Close an electrical cabinet toward the load and on top. Zero is the face toward the load; y runs from the vehicle's centre, z from the floor. The deck's top is at z 305, the roof at 980, the cabinet's front 165 out.

- Two posts at y ±460 are welded behind the wall.
- Side covers: inner faces at y ±623, M6 weld studs 18 out at z 430, 665 and 900, with feet 7.5 wide and 0.8 high, and a channel, 20 high and 8 deep, at z 391. The vehicle's corners are cut by 60.
- The door, 15 kg and 1125 wide, hangs on the roof by two hooks, 40 wide and 2 thick, at y ±430, 136 out.
- Fan: 61 mm square body at (306, 747), screws ±42 beside it. Warm air must leave again.
- Cable grommets for 50 mm holes: y ±565, z 350.

Indoors. 40 a year.

Wall and roof are one sheet of 2 mm DC01, laser-cut and folded. There is then no seam between them to let drips in, and the roof, which carries the door, is held along its whole back edge.

At both sides a 30 mm flange turns back for the side covers' studs. Its slots are 13 x 9 mm and take the studs' 7.5 mm feet, so a stud may sit 2.75 mm off fore and aft and 0.75 mm in height. The height has only to take up the studs' own places, because a cover reaches from one cabinet to the other and can tilt where their heights differ: 2 mm over the 1556 mm between its studs shifts the top stud 0.6 mm fore and aft against the lowest. Notches at z 391 let the covers' channels past.

The roof has two 6 x 50 mm slots for the door's hooks, loose enough to hang it by hand. Its front edge is cut back 4 mm across the door's width to clear the door's bend.

The fan has a 62 mm square opening, 38 cm². Eight slots of 140 x 6 mm on the other half give about 66 cm², so the outlet does not throttle it. The fan's screws go into clinch nuts, because 2 mm is thin for threads.

The model, in CadQuery:

```python
"""Rear cabinet wall. x runs from the vehicle's centre, so the face toward the load is x = 760."""

import cadquery as cq

LENGTH, WIDTH, HEIGHT = 1850, 1250, 980
END_X, SIDE_Y = LENGTH / 2, WIDTH / 2
SKIN = 2
SLOT_Z1 = 300
CABINET_X = 760
SHELL_CUT, SHELL_R = 60, 20  # cut corners and their inner bend radius
GROOVE_Z = 391
GROOVE_CHANNEL = (20, 8, 1.5, 1640)  # width, depth, wall, length
WALL_FLANGE, WALL_FLANGE_TOP, COVER_STUD_X, COVER_STUD_ZS, COVER_SLOT = 30, 925, 778, (430, 665, 900), (13, 9)  # each side cover hangs on six studs, with nuts inside the cabinets
DOOR_Y = SIDE_Y - SHELL_CUT - 2.5
HOOK_X = END_X - 30
HOOK_Y = 430
HOOK_SLOT = (6, 50)
FAN_AT, FAN_HOLE, FAN_SCREW = (306, 747), 62, 42
VENT_AT, VENT_SLOT, VENT_PITCH, VENT_COUNT = (-300, 720), (140, 6), 14, 8
GROMMET_Y, GROMMET_Z, GROMMET_HOLE = 565, 350, 50
PLATE_T = 5
DECK_Z = SLOT_Z1 + PLATE_T
CLINCH_HOLE = {4: 5.4, 5: 6.4}


def pair(half, about=(0, 0)):
    return [(about[0] - half, about[1]), (about[0] + half, about[1])]


def octagon(x, y, cut):
    return [(x - cut, -y), (x, cut - y), (x, y - cut), (x - cut, y), (cut - x, y), (-x, y - cut), (-x, cut - y), (cut - x, -y)]


def block(x0, x1, y0, y1, z0, z1):
    return cq.Workplane("XY", origin=(x0, y0, z0)).box(x1 - x0, y1 - y0, z1 - z0, centered=False)


inside, notch_top = SIDE_Y - SKIN, GROOVE_Z + GROOVE_CHANNEL[0] / 2 + 1
wall = cq.Workplane("YZ", origin=(CABINET_X, 0, 0))
top = cq.Workplane("XY", origin=(0, 0, HEIGHT))

# A cabinet's wall toward the lanes, folded over into its top, with a flange for each side cover.
body = (
    block(CABINET_X, END_X, -inside, inside, DECK_Z + 2, HEIGHT)
    .edges("<X and >Z")
    .fillet(2 * SKIN)
    .cut(
        block(CABINET_X + SKIN, END_X, -inside, inside, DECK_Z + 2, HEIGHT - SKIN)
        .edges("<X and >Z")
        .fillet(SKIN)
    )
)
plan = (
    cq.Workplane("XY")
    .polyline(octagon(END_X, inside, SHELL_CUT + 1))
    .close()
    .extrude(HEIGHT + 1)
    .edges("|Z and (<Y or >Y)")
    .fillet(SHELL_R)
)
body = body.intersect(plan)

notches = (
    wall.pushPoints(pair(inside, (0, GROOVE_Z)))
    .rect(2 * GROOVE_CHANNEL[1] + 2, 2 * (notch_top - GROOVE_Z))
    .extrude(15, both=True)
    .edges("|X")
    .fillet(1)
)
body = body.cut(notches)
for y in (-inside, inside):
    body = body.cut(block(CABINET_X, CABINET_X + SKIN, y - 3 * SKIN, y + 3 * SKIN, GROOVE_Z, WALL_FLANGE_TOP + SKIN))

flanges = (
    block(CABINET_X, CABINET_X + WALL_FLANGE, -inside, inside, notch_top + SKIN, WALL_FLANGE_TOP)
    .edges("|Z and <X")
    .fillet(2 * SKIN)
    .cut(
        block(CABINET_X + SKIN, CABINET_X + WALL_FLANGE, SKIN - inside, inside - SKIN, notch_top + SKIN, WALL_FLANGE_TOP)
        .edges("|Z and <X")
        .fillet(SKIN)
    )
)
body = body.union(flanges)

cover_slots = (
    cq.Workplane("XZ")
    .pushPoints([(COVER_STUD_X, z) for z in COVER_STUD_ZS])
    .slot2D(*COVER_SLOT)
    .extrude(SIDE_Y, both=True)
)
grommets = wall.pushPoints(pair(GROMMET_Y, (0, GROMMET_Z))).circle(GROMMET_HOLE / 2).extrude(5, both=True)
fan = wall.pushPoints([FAN_AT]).rect(FAN_HOLE, FAN_HOLE).extrude(15, both=True).edges("|X").fillet(3)
fan_screws = wall.pushPoints(pair(FAN_SCREW, FAN_AT)).circle(CLINCH_HOLE[4] / 2).extrude(5, both=True)
vents = (
    wall.center(*VENT_AT)
    .rarray(1, VENT_PITCH, 1, VENT_COUNT)
    .slot2D(*VENT_SLOT)
    .extrude(5, both=True)
)
hooks = (
    top.pushPoints([(HOOK_X + SKIN / 2, y) for y in (-HOOK_Y, HOOK_Y)])
    .rect(*HOOK_SLOT)
    .extrude(5, both=True)
    .edges("|Z")
    .fillet(1)
)
door = block(END_X - 2 * SKIN, END_X, -DOOR_Y - 1, DOOR_Y + 1, HEIGHT - SKIN, HEIGHT)

result = body.cut(cover_slots).cut(grommets).cut(fan).cut(fan_screws).cut(vents).cut(door).cut(hooks)
```
